Casting and machining tolerances add up along a gearbox's input shaft. A part is needed to take them up at assembly, at two places: between the bevel gear's back and the front bearing cone, and between a shaft collar and the rear cone.

It has to:
- fit over a ground shaft seat of 45.28 mm;
- bear on cone back faces about 63 mm across, whose 45.24 mm bores have corners rounded to 3.5 mm, a 68 mm gear hub and a 58 mm collar;
- fill a gap of 1 mm nominal, which varies by ± 0.5 mm, to within 0.05 mm;
- pass on 12 kN without settling, in oil;
- stay within 70 mm outside, clear of the bearing cups.

Two go into each gearbox, which makes 8,000 a year.

A flat ring in graded thicknesses does this job: the fitter measures the gap and picks one. Grades from 0.5 to 1.5 mm in 0.05 mm steps cover the whole range, and the middle one is 1 mm.

I cut it from spring steel strip, which comes rolled to close thickness and is hard enough not to settle. The cone's rounded corner leaves its back face flat only from 52.24 mm outward, so the 58 mm collar and the cone squeeze a band of 499 mm² between them. The pressure there is only 12,000 N / 499 mm² = 24 MPa.

The bore is 45.64 mm, so it drops over the ground seat with 0.36 mm of play. The 64 mm outside just covers the cone's back face and stays clear of the cup. One size serves both places, so only the thickness has to be chosen.

The model, in FreeCAD:

```python
"""Input shim."""

import FreeCAD as App
import Part
from FreeCAD import Vector

SLIP = 0.4
SHIM_T = 1
IN_BORE = 45.24  # LM603049/LM603014
SHIM_D = 64
bore = IN_BORE + SLIP
outside = SHIM_D
width = SHIM_T

disc = Part.makeCylinder(outside / 2, width)
result = disc.cut(Part.makeCylinder(bore / 2, width))
Part.show(result)
```
